Six push buttons on the outside of a robot's connection box release its brakes, one each, and an arm may drop if one is pressed by accident. They stand in two rows of three, 22 mm apart along the rows and 20 mm between them. Each has a rubber boot with a 13 mm foot that rises 4.2 mm from the flat wall. Two M4 threads through the wall, which is 6 mm thick, lie 76 mm apart, level with the middle of the group. A circuit board lies 10 mm behind the wall. Design what protects the buttons from knocks, tools and falling cartons and still lets a finger press one on purpose, without tools or instructions. 100 a year.

A hinged flap could be left open or torn off. A thick plate with a hole over each button has nothing to forget.

The plate is 12 mm thick, so the boots lie about 8 mm below its face. Each hole is 16 mm wide: it clears the boot's foot by 1.5 mm all round and admits a fingertip, while a palm or a carton's edge stops at the face. So does a tool that falls across it, but a screwdriver pushed in end first still reaches a button: no open hole for a finger keeps it out. Between the holes 6 mm of metal remain along the rows and 4 mm across them, so one finger presses one button.

I cut it from aluminium 6061 plate, 88 x 48 mm with 6 mm corners. It needs no bends and no machined pockets. Two 4.5 mm holes at 76 mm take M4 x 20 screws, which fill the wall's 6 mm of thread and stand out 2 mm behind it, 8 mm short of the circuit board. Black paint matches a black box, and the holes show where to press.

They don't show which brake each button releases, and the wrong one drops another part of the arm. So each hole has its axis number, 4 mm high, in the 6 mm strip between it and the plate's long edge: from left to right, 1 to 3 above the upper row and 4 to 6 below the lower. The numbers are engraved 0.3 mm deep after painting, and show as bright metal; painted over, they would be black on black. I ask the circuit board's designer to connect the buttons in this order. The plate also fits upside down, with every number at a wrong button, so whoever fits it must see that the numbers stand upright.

Sharp edges would scrape the hand that presses. Chamfers of 0.5 mm break the holes' rims on the outer face and the outline on both faces; 5 mm and 3 mm of flat face remain between the holes.

The part in CadQuery (millimetres):

```python
"""Button guard."""

import cadquery as cq

CLEAR = {4: 4.5}  # ISO 273
LEAD_IN = 0.5

BUTTON_D = 16
GUARD_T = 12
GUARD_HOLES = [(-38, 0), (38, 0)]
EDGE_BREAK = 0.5  # on cut edges that a hand meets
# The axis numbers, 4 high, are engraved in straight bars after painting: 1 to 3 above the upper row, 4 to 6 below the lower
BAR, ENGRAVED = (2.3, 0.6), 0.3
BARS = {"a": (0, 2), "b": (1, 1), "c": (1, -1), "d": (0, -2), "e": (-1, -1), "f": (-1, 1), "g": (0, 0)}
FIGURES = {1: "bc", 2: "abged", 3: "abgcd", 4: "fgbc", 5: "afgcd", 6: "afgedc"}
NUMBERS = {1: (-22, 21), 2: (0, 21), 3: (22, 21), 4: (-22, -21), 5: (0, -21), 6: (22, -21)}

numbers = cq.Sketch()
for n, (x, y) in NUMBERS.items():
    for bar in FIGURES[n]:
        i, k = BARS[bar]
        numbers = numbers.push([(x + 0.85 * i, y + 0.85 * k)]).rect(*BAR, angle=90 * i)
numbers = numbers.reset().clean()

# the buttons' boots lie about 8 deep in holes that admit a fingertip but no palm
guard = (
    cq.Workplane("XY")
    .box(88, 48, GUARD_T, centered=(True, True, False))
    .edges("|Z").fillet(6)
    .faces("|Z").edges().chamfer(EDGE_BREAK)
    .faces(">Z").workplane(origin=(0, 0, GUARD_T))
    .rarray(22, 20, 3, 2).cskHole(BUTTON_D, BUTTON_D + 2 * LEAD_IN, 90)
    .faces(">Z").workplane(origin=(0, 0, GUARD_T))
    .pushPoints(GUARD_HOLES).hole(CLEAR[4])
    .faces(">Z").workplane(origin=(0, 0, GUARD_T))
    .placeSketch(numbers).cutBlind(-ENGRAVED)
)

result = guard
```
